Three journals in this robot end alike: a 32006 taper roller bearing sits on a 30 mm diameter, and its inner ring must be clamped endways. We need the piece that does it, 900 a year.

Take the ring's outer face as datum. The journal ends 0.5 mm below it and has a central M6 thread. The ring's face reaches from 31 mm, inside its chamfer, to 35.6 mm across. A closed cap lies 6 mm above the datum, and its rim leaves 47 mm free. The outer ring, 44 mm inside at this end, turns round the inner ring and must not be touched. Nor must the rollers' cage, which runs between the two: bearing tables allow whatever bears on the inner ring at this end to be 35 mm across at most. Clamping force is about 8 kN. The space is full of grease.

Height decides this piece: there are only 6 mm under the cap, and an M6 cap screw's head alone takes all of it. The retainer is therefore a 4.5 mm disc with a countersunk screw flush in its face, which leaves 1.5 mm free.

At 34.5 mm across, it is 0.5 mm under what the cage allows and stays 4.75 mm inside the outer ring. A 36 mm disc would cover the inner ring's whole face, but it would be 1 mm over what the cage allows and might rub on it. The contact is π x (17.25² − 15.5²) = 180 mm², or 44 MPa at 8 kN. Because the journal ends 0.5 mm short, the disc always pulls on the ring and never on the shaft.

C45 keeps the disc from dishing under the screw head, where 1 mm of straight hole remains below the countersink. It is turned from bar, then drilled and countersunk.

The model, in CadQuery:

```python
"""Stub retainer."""

import cadquery as cq

RETAINER_T = 4.5
STUB_RETAINER = 17.25  # radius; clears the cage of a 32006, which allows 35 across
SINK = 13.44  # ISO 10642

retainer = (
    cq.Workplane("XY")
    .circle(STUB_RETAINER)
    .extrude(RETAINER_T)
    .faces(">Z")
    .edges()
    .chamfer(0.5)
    .faces(">Z")
    .workplane()
    .cskHole(6.6, SINK, 90)
)

result = retainer
```
